A small gear on a reducer's shaft turns a heavy turntable in a warehouse robot. The datum is the shaft's shoulder; heights are along the shaft.

- Mating gear: module 3, 120 teeth, 20° pressure angle, steel, from 6 to 28 mm above the shoulder, with its centre 210 mm away. The distance can be adjusted slightly.
- Shaft: 16 mm across, 28 mm long, M5 thread in its end for a 22 mm clamping washer; key 5 mm wide, 25 mm long with round ends, 2 mm proud.
- Four screw heads, 8.5 mm across, stand round the shaft on a 62 mm circle, their tops 3 mm above the shoulder.
- Torque: 38 N m at peak, both ways, many starts an hour.
- 500 a year.

The centre distance fixes the tooth count: 2 x 210 / 3 - 120 = 20 teeth, a ratio of 6:1. Each pinion tooth works six times per turn of the table, so it would wear first. I hob it from 16MnCr5, case harden the teeth and grind the bore afterwards, since hardening distorts it.

At 38 N m the tooth force is 38 / 0.03 = 1,270 N, about 60 MPa at the root over the 22 mm in mesh. The teeth are 24 mm long, from 5 to 29 mm, and overlap the gear by 1 mm at each end.

The teeth reach 66 mm across and would hit the screw heads. A hub 36 mm in diameter and 5 mm high fits inside those heads and lifts the teeth 2 mm clear of them. At 29 mm the pinion is 1 mm longer than the shaft, so the washer clamps it and not the shaft's end. The key sees about 120 MPa.

CAD program (build123d, mm):

```python
"""Pinion."""

import math
from build123d import *

MODULE = 3
PINION_TEETH = 20
BACKLASH = 0.12
PINION_HUB = (36, 5)
PINION_FACE = 24
PINION_BORE = 16
PINION_KEYWAY = (5, 2.3)


def polar(r, angle):
    return r * math.cos(math.radians(angle)), r * math.sin(math.radians(angle))


def turned(profile):
    """A solid about Z from its half section (radius, z)."""
    with BuildPart(mode=Mode.PRIVATE) as solid:
        with BuildSketch(Plane.XZ):
            Polygon(*profile, align=None)
        revolve(axis=Axis.Z)
    return solid.part


def gear_outline(teeth):
    """Involute teeth of 20 degrees, one of them on +X."""
    pitch_r = MODULE * teeth / 2
    base_r, root_r, tip_r = pitch_r * math.cos(math.radians(20)), pitch_r - 1.25 * MODULE, pitch_r + MODULE
    involute = lambda r: math.sqrt(max((r / base_r) ** 2 - 1, 0)) - math.acos(min(base_r / r, 1))
    half = lambda r: math.degrees((math.pi * MODULE / 2 - BACKLASH) / (2 * pitch_r) + involute(pitch_r) - involute(r))
    start_r = max(base_r, root_r)
    flank_r, step, edges = (start_r, (start_r + tip_r) / 2, tip_r), 360 / teeth, []
    for a in (k * step for k in range(teeth)):
        for s in (-1, 1):
            edges.append(Edge.make_three_point_arc(*(polar(r, a + s * half(r)) for r in flank_r)))
            if start_r > root_r:
                edges.append(Edge.make_line(polar(root_r, a + s * half(root_r)), polar(start_r, a + s * half(root_r))))
        edges.append(Edge.make_three_point_arc(*(polar(tip_r, a + s * half(tip_r)) for s in (-1, 0, 1))))
        edges.append(Edge.make_three_point_arc(*(polar(root_r, b) for b in (a + half(root_r), a + step / 2, a + step - half(root_r)))))
    return Face(Wire(edges))


def pinion_profile():
    (hub, hub_h), tip, bore = PINION_HUB, MODULE * (PINION_TEETH + 2) / 2, PINION_BORE / 2
    return [(bore + 0.5, 0), (hub / 2 - 0.5, 0), (hub / 2, 0.5), (hub / 2, hub_h), (tip, hub_h), (tip, hub_h + PINION_FACE), (bore, hub_h + PINION_FACE), (bore, 0.5)]


with BuildPart() as pinion:
    extrude(gear_outline(PINION_TEETH), PINION_HUB[1] + PINION_FACE, dir=(0, 0, 1))
    add(turned([(r + 1 if r > PINION_HUB[0] / 2 else r, z) for r, z in pinion_profile()]), mode=Mode.INTERSECT)
    Box(PINION_BORE / 2 + PINION_KEYWAY[1], PINION_KEYWAY[0], 100, align=(Align.MIN, Align.CENTER, Align.CENTER), mode=Mode.SUBTRACT)  # keyway, DIN 6885

result = pinion.part
```
